A copper turn that heats a glass vessel by a 200 kHz field needs an insulating holder, 360 a year. From the vessel's axis, the 4 mm thick turn has a ring of 36 mm bore and 46 mm outside, a second of 26 and 36 mm centred 87 mm behind, and a 36 mm wide neck between; a 3 mm slit joins the two bores. A fixed 14 mm ferrite post stands in the rear ring, between ferrite faces 13 mm apart. From where the post is central, holder and turn shake 3.5 mm to the right and 2.6 mm to the left. The holder hangs under a plate by two M3 screws, 26 mm either side and 23 mm back. Two cooling feet of that plate, 11 to 18 mm either side and 20 to 26 mm back, must reach the copper from above, through 0.6 mm insulating pads, as bare feet would bridge the slit. A 10 × 16 mm thermal switch 33 mm back must lie on the bare copper. Two infrared sensors look down at 30° over the holder, on the glass 2.2 and 3.4 mm below the level of the holder's top. Six holders stand at 71 mm pitch. Ribs 8 mm thick, which shake with them, stand midway in three of the five gaps, and fixed uprights stand 35 mm outward of the end vessels' axes. The copper may reach 110 °C.

The holder must not conduct, or the field would heat it, and it must stay stiff on hot copper. Phenolic laminate does both, and milling from plate suits the number.

The plate is 9 mm thick, which leaves 4 mm of the 13 mm ferrite gap for clearance. A pocket 4.3 mm deep in the underside takes the turn with 0.3 mm round its outline, and 4.7 mm of laminate stays above it. The turn is glued in from below.

The vessel passes through a 36 mm hole, matching the ring. The post passes through a 23 mm hole, so 4.5 mm remains on each side, 1 mm more than the widest movement.

A window 12 mm wide opens the neck for the thermal switch, and two smaller ones let the cooling feet and their pads down to the copper. At 60 mm wide, the holder leaves 11 mm to the next, and all six shake together; where a rib stands between, 1.5 mm remains on each side of it. The end holders stand 5 mm from the uprights; as they shake, the right one comes within 1.5 mm and the left one within 2.4 mm. A 41 mm recess, 3 mm deep, surrounds the vessel hole on top, to keep the laminate out of the sensors' view, and leaves 1.7 mm over the copper there.

The part in build123d (millimetres):

```python
"""Coil carrier."""

import math
from build123d import *

CLEAR = {3: 3.4, 4: 4.5, 5: 5.5, 6: 6.6}  # ISO 273 clearance holes
BACK_Y = (20, 26)
CARRIER_W, CARRIER_Y, CARRIER_Z, CARRIER_SCREW = 60, (-27, 110), (57, 66), 26
CORE_Y = 87
COIL_T = 4
COIL_W = 5
COIL_BORES = (36, 26)
COIL_PLAY = 0.3
CUT_OFF_WINDOW = (22.5, 60)
COIL_NECK = 36
COOLER_X = (11, 18)
X, Y, Z = Vector(1, 0, 0), Vector(0, 1, 0), Vector(0, 0, 1)
SIDES = (-1, 1)
CUT = Mode.SUBTRACT
UP = (Align.CENTER, Align.CENTER, Align.MIN)


def facing(points, way):
    """A place at each point, its z axis along way."""
    across = X if abs(Vector(way).X) < 0.9 else Y
    return [Plane(Vector(p), x_dir=across, z_dir=way).location for p in points]


def boss(points, way, d, length, mode=Mode.ADD):
    with Locations(facing(points, way)):
        Cylinder(d / 2, length, align=UP, mode=mode)


def drill(points, way, d, depth):
    boss(points, way, d, depth, CUT)


def outline(*corners):
    """A polygon; a third number rounds that corner."""
    with BuildSketch() as shape:
        Polygon(*[c[:2] for c in corners], align=None)
        for c in corners:
            if len(c) > 2 and c[2]:
                fillet(shape.vertices().sort_by_distance((*c[:2], 0))[0], c[2])
    return shape.sketch


def rounded(u, v, r):
    return outline((u[0], v[0], r), (u[1], v[0], r), (u[1], v[1], r), (u[0], v[1], r))


def prism(axis, sketch, start, end, mode=Mode.ADD):
    """Extrudes a sketch along an axis. It is drawn in y, z for "x", in x, z for "y" and in x, y for "z"."""
    plane, way = {"x": (Plane.YZ, X), "y": (Plane.XZ, Y), "z": (Plane.XY, Z)}[axis]
    extrude(Pos(way * start) * (plane * sketch), amount=abs(end - start), dir=way * math.copysign(1, end - start), mode=mode)


def coil_shape(grow):
    """One closed turn: round the vessel at one end, round the transformer's post at the other."""
    with BuildSketch() as shape:
        for y, bore in zip((0, CORE_Y), COIL_BORES):
            with Locations((0, y)):
                Circle(bore / 2 + COIL_W + grow)
        with Locations((0, CORE_Y / 2)):
            Rectangle(COIL_NECK + 2 * grow, CORE_Y)
        for y, bore in zip((0, CORE_Y), COIL_BORES):
            with Locations((0, y)):
                Circle(bore / 2 - (grow if y else 4 * grow), mode=CUT)
    return shape.sketch


w, (front, back), thick = CARRIER_W / 2, CARRIER_Y, CARRIER_Z[1] - CARRIER_Z[0]
with BuildPart() as carrier:
    prism("z", outline((-w, front + 9), (9 - w, front), (w - 9, front), (w, front + 9), (w, back, 6), (-w, back, 6)), 0, thick)
    drill([(0, 0, 0)], Z, COIL_BORES[0], thick)
    drill([(0, 0, thick)], -Z, 41, 3)
    drill([(0, CORE_Y, 0)], Z, 23, thick)
    prism("z", coil_shape(COIL_PLAY), 0, COIL_T + COIL_PLAY, CUT)
    prism("z", rounded((-6, 6), CUT_OFF_WINDOW, 2.5), 0, thick, CUT)  # the thermal cut-off lies on the bare copper
    for side in SIDES:  # ways for the back plate's feet
        prism("z", rounded((side * (COOLER_X[0] - 1.5), side * (COOLER_X[1] + 4.5)), (BACK_Y[0] - 1.5, BACK_Y[1] + 1.5), 2.5), 0, thick, CUT)
    drill([(side * CARRIER_SCREW, sum(BACK_Y) / 2, 0) for side in SIDES], Z, CLEAR[3], thick)

result = carrier.part
```
